Inside a grinding robot's dust bin, a filter cartridge sits high up, clear of the dust. The blower draws from below the bin's floor. A pipe has to join the two and carry the filter.

Heights are from the top of the bin's floor, which is 1.9 mm steel.

- Filter's underside at 353.4; its socket takes a pipe of 50 mm outside diameter, 25 deep, with a lip seal
- The lid presses the filter down with about 150 N
- Air: 38 litres a second, already filtered
- Outside: settled concrete dust, scraped and sucked out often
- Hole in the floor, above the blower's mouth: 46 mm
- The joint at the floor must be airtight
- 120 bins a year

The lip seal asks for a round 50 mm outside, and the floor for an airtight joint. A steel tube welded to the floor gives both.

It is 378.4 mm long, so it fills the socket's full 25 mm. The filter then stands on the pipe's end, and the lid's push goes straight down the wall instead of through the seal. On 302 mm² of wall, 150 N is only 0.5 MPa.

Strength therefore doesn't set the wall. Two millimetres matches the 1.9 mm floor for welding and stands scraping. It leaves a 46 mm bore, in which 38 l/s moves at 23 m/s and costs about 0.3 kPa of velocity pressure.

S235 tube is sawn square at both ends, with no holes or steps. It is coated together with the welded bin.

The model, in build123d:

```python
"""Standpipe. It leads the filtered air down past the dust, for which 28 litres lie under the filter."""

from build123d import *

T19 = 1.9
TUBE_WALL = 2
X, Y, Z = Vector(1, 0, 0), Vector(0, 1, 0), Vector(0, 0, 1)
CUT = Mode.SUBTRACT
BIN_FLOOR_Z = 778
LID_TOP = 1402
PIPE_D = 50
FILTER_H = 260
LID_GASKET_T = 10
LID_SQUEEZE = 3.2
BIN_TOP = LID_TOP - T19 - LID_GASKET_T + LID_SQUEEZE
PIPE_TOP = BIN_TOP - FILTER_H


def spot(axis, at, u, v):
    """The point (u, v) of the plane square to an axis: y, z for X; x, z for Y; x, y for Z."""
    return Vector(at, u, v) if axis == X else Vector(u, at, v) if axis == Y else Vector(u, v, at)


def rounds(axis, start, end, d, centres=((0, 0),), mode=Mode.ADD):
    """Round bosses or holes along an axis."""
    with Locations(*(Plane(spot(axis, (start + end) / 2, *c), z_dir=axis) for c in centres)):
        Cylinder(d / 2, abs(end - start), mode=mode)


outside = PIPE_D
bore = PIPE_D - 2 * TUBE_WALL
length = PIPE_TOP + 25 - BIN_FLOOR_Z - T19

with BuildPart() as tube:
    rounds(Z, 0, length, outside)
    rounds(Z, 0, length, bore, mode=CUT)

result = tube.part
```
